- Encloses the air muscle that straightens the elbow on a worn arm support, and takes the muscle's thrust.
- Datum: the rear end.
- Muscle: swells to 40 mm. A 46 mm guide disc on its moving end slides inside; the disc's front face reaches 277 mm when the muscle is fully stretched, with the tendon's take-up fully let out; its 4 mm of travel only draws the disc back from there.
- End caps: each plugs 7.5 mm into an end and bears on its edge; they are turned to suit the bore.
- Two mounting posts with 48 mm saddles; an M4 screw from each enters a cap 4 mm from the end. A second M4 screw sits directly opposite each.
- Thrust: 550 N along the axis, leaving through the post screws.
- Low mass; ten a year.

A drawn 6061 tube, sawn and drilled, already is this part. The saddles ask for 48 mm outside and the guide disc for more than 46 mm inside. A wall of 0.8 mm gives a 46.4 mm bore, so the disc has 0.2 mm all round; a 1 mm wall would leave it none.

That wall is strong enough. The thrust of 550 N over 119 mm² is under 5 MPa. The tighter spot is where an M4 screw bears on the wall: if one post took everything, 550 / (4 × 0.8) = 172 MPa, which 6061-T6 stands in bearing.

The length is 286 mm. The front cap then starts at 278.5 mm, just clear of the disc at full stretch. One 4.5 mm hole, drilled right through the tube 4 mm from each end, serves both screws there.

CAD program (build123d, mm):

```python
"""Elbow housing."""

from build123d import *

CLEAR = {2.5: 2.9, 3: 3.4, 4: 4.5, 5: 5.5, 6: 6.6}
HOUSING_D, HOUSING_WALL = 48, 0.8
HOUSING_LENGTH = {"shoulder": 302, "elbow": 286, "forearm": 130, "wrist": 196}
CAP_SCREW_IN = 4  # from the end of the housing


def facing(origin, normal):
    """A place whose z points along normal: for a hole, or for the screw that goes into it."""
    return Location(Plane(origin=origin, z_dir=normal))


axis = "elbow"

length = HOUSING_LENGTH[axis]
with BuildPart() as part:
    with BuildSketch():
        Circle(HOUSING_D / 2)
        Circle(HOUSING_D / 2 - HOUSING_WALL, mode=Mode.SUBTRACT)
    extrude(amount=length)
    with Locations(*(facing((0, 0, z), (1, 0, 0)) for z in (CAP_SCREW_IN, length - CAP_SCREW_IN))):
        Hole(CLEAR[4] / 2)

result = part.part
```
